Backup cells in the base of a robot arm lie behind a flat, 3 mm thick steel cover that is taken off whenever they are changed, and the joint between cover and casting must keep out coolant and brief immersion to IP67. From the base's centreline and foot plane, the opening spans ±31 mm and 25 to 91 mm with 5.5 mm corners, the cover spans ±43 and 19 to 97 with 5 mm corners, and four M4 screws pass at (±37, 25) and (±37, 91). Their threads are tapped right through the casting's 8 mm wall into the base, and are sealed with removable thread locker. The yearly need is 3,000.

Both faces are flat, so a flat ring cut from sheet is enough; a moulded seal would need a groove and a mould. Nitrile rubber stands oil and coolant. It is cut 1 mm thick on a steel-rule die and pressed to about 0.8 mm by the screws.

The ring follows the cover, 0.1 mm inside its edge, and the opening of the casting. That leaves nearly 12 mm of rubber at the sides and 6 mm above and below. The screw holes are 4.5 mm and lie in the corners, with 5 mm of rubber between each hole and the opening, so water that comes in under a screw's head and spreads between the faces still meets a sealed strip. Water that follows the thread itself passes the gasket and would come out inside the base; only the thread locker stops it, so the screws are cleaned and given fresh locker each time the cover goes back on.

The model, in build123d:

```python
"""Battery gasket, lying flat: X is measured from the base's centreline, Y is the height above its foot plane."""

import math
from build123d import *

def grid(us, vs):
    return [(u, v) for u in us for v in vs]


def rounded(*corners):
    """The outline of a polygon whose corners (u, v, radius) are rounded."""
    circles = []
    for k, (u, v, radius) in enumerate(corners):
        a, b = ((Vector(*corners[(k + s) % len(corners)][:2]) - Vector(u, v)).normalized() for s in (-1, 1))
        sine = b.cross(a).Z
        centre = Vector(u, v) + (a + b) * (radius / abs(sine))
        circles.append((centre.X, centre.Y, math.copysign(radius, sine)))
    return circles


def oblong(u0, u1, v0, v1, radius):
    return rounded((u0, v0, radius), (u1, v0, radius), (u1, v1, radius), (u0, v1, radius))


def tangents(outline, inset=0):
    """The straight spans of an outline, from each circle to the next."""
    circles = [(Vector(u, v), r - inset) for u, v, r in outline]
    spans = []
    for (p, r), (q, s) in zip(circles, circles[1:] + circles[:1]):
        out = (q - p).normalized().rotate(Axis.Z, -math.degrees(math.acos((r - s) / (q - p).length)))
        spans.append((p + out * r, q + out * s))
    return spans


def taut(outline, inset=0):
    """The closed line of an outline, drawn in by inset."""
    if len(outline) == 1:
        return Wire.make_circle(outline[0][2] - inset, Plane(Vector(outline[0][:2])))
    spans = tangents(outline, inset)
    return Wire([edge for (a, b), (c, _) in zip(spans, spans[1:] + spans[:1]) for edge in (Edge.make_line(a, b), Edge.make_tangent_arc(b, b - a, c))])


GASKET = 1
RIM = 5.5  # with 0.2 more, the radius of rubber kept round each screw
CLEAR = {3: 3.4, 4: 4.5, 5: 5.5, 10: 11}
BATTERY_LID, BATTERY_WINDOW, BATTERY_SCREWS = oblong(-43, 43, 19, 97, 5), oblong(-31, 31, 25, 91, 5.5), grid((-37, 37), (25, 91))
CUT, KEEP = Mode.SUBTRACT, Mode.INTERSECT
outline = BATTERY_LID
opening = BATTERY_WINDOW
screws = BATTERY_SCREWS
inset = 0

with BuildPart() as part:
    with BuildSketch():
        add(Face(taut(outline)))
        add(Face(taut(opening, inset)), mode=CUT)
        with Locations(*screws):
            Circle(RIM + 0.2)
            Circle(CLEAR[4] / 2, mode=CUT)
        add(Face(taut(outline, 0.1)), mode=KEEP)
    extrude(amount=GASKET)

result = part.part
```
